A robot watches for stairs with small distance sensors under its aluminium deck. We need the bracket for one sensor, 4,000 a year.

Datum: a point on the deck's underside, y outward along the line of sight, z up. The sensor is a 12 x 20 x 32 mm block weighing 25 g. Its centre is at z = -22 and it looks 18 degrees below level. Two 3.4 mm holes run through its 12 mm width, along x. In the tilted position their centres are at y = 10.6, z = -12.1 and y = 2.7, z = -36.2. The deck has two M4 threads at x = -19, y = ±8, reached from below.

One degree of error moves the spot on the floor by about 35 mm, so the aim must survive vibration. A moving skirt limits the bracket to y = 18.

Aim matters here, not strength. The bracket is an angle of 2 mm S235, with one leg flat under the deck and one hanging beside the sensor. Its hanging face lies at x = -6, exactly the sensor's side, so the block is clamped against a broad flat.

The 18 degrees are not bent in. They come from the positions of two M3 threads in the hanging leg, so the only bend is a plain right angle and the tilt doesn't depend on the press brake. The threads are drilled and tapped in a jig.

The strip is 30 mm wide, which leaves 4.4 mm from the outer thread's centre to the edge and stays at y = 15. The hanging leg ends 43 mm below the deck, past the lower screw. The foot reaches to x = -27, with two 4.5 mm holes. After tapping it is zinc plated.

CAD program (OpenSCAD, mm):

```openscad
// Drop bracket.

$fn = 96;

WALL = 3;
RING_Z = 214;
DROP_TILT = 18;
DROP_Z = 183;
CLEAR_4 = 4.5;  // ISO 273 medium
DECK_TOP = RING_Z - WALL;
PLATE_T = 6;
DECK_Z = DECK_TOP - PLATE_T;
DROP_SENSOR = [12, 20, 32];
DROP_SENSOR_HOLES = [[7, 12.7], [7, -12.7]];
DROP_SENSOR_TAP = 3;
DROP_BRACKET_T = 2;
DROP_BRACKET_W = 30;
DROP_BRACKET_LEGS = [20, 42];
DROP_BRACKET_HOLES = [[-19, 8], [-19, -8]];

// Middle of the strip's thickness, where the foot and the leg meet.
x = -(DROP_SENSOR[0] + DROP_BRACKET_T) / 2;
z = -DROP_BRACKET_T / 2;

function arc(centre, r, from, to) =
    let (n = $fn / 4)
    [for (i = [0:n]) let (a = from + (to - from) * i / n) centre + r * [cos(a), sin(a)]];

// A strip bent to an inside radius of one thickness.
module folded(t, width, legs) {
    bend = [x - 1.5 * t, z - 1.5 * t];
    foot_end = x - legs[0];
    leg_end = z - legs[1];
    rotate([90, 0, 0])
        linear_extrude(width, center = true)
            polygon(concat(
                [[x + t / 2, leg_end]],
                arc(bend, 2 * t, 0, 90),
                [[foot_end, z + t / 2], [foot_end, z - t / 2]],
                arc(bend, t, 90, 0),
                [[x - t / 2, leg_end]]
            ));
}

// On its bracket, whose origin is on the deck's underside, with y outward.
module drop_sensor_seat() {
    translate([0, 0, DROP_Z - DECK_Z])
        rotate([-DROP_TILT, 0, 0])
            children();
}

module drop_sensor_taps() {
    drop_sensor_seat()
        for (p = DROP_SENSOR_HOLES)
            translate([x, p[0], p[1]])
                rotate([0, 90, 0])
                    cylinder(d = DROP_SENSOR_TAP, h = 2 * DROP_BRACKET_T, center = true);
}

difference() {
    folded(DROP_BRACKET_T, DROP_BRACKET_W, DROP_BRACKET_LEGS);
    for (p = DROP_BRACKET_HOLES)
        translate([p[0], p[1], z])
            cylinder(d = CLEAR_4, h = 2 * DROP_BRACKET_T, center = true);
    drop_sensor_taps();
}
```
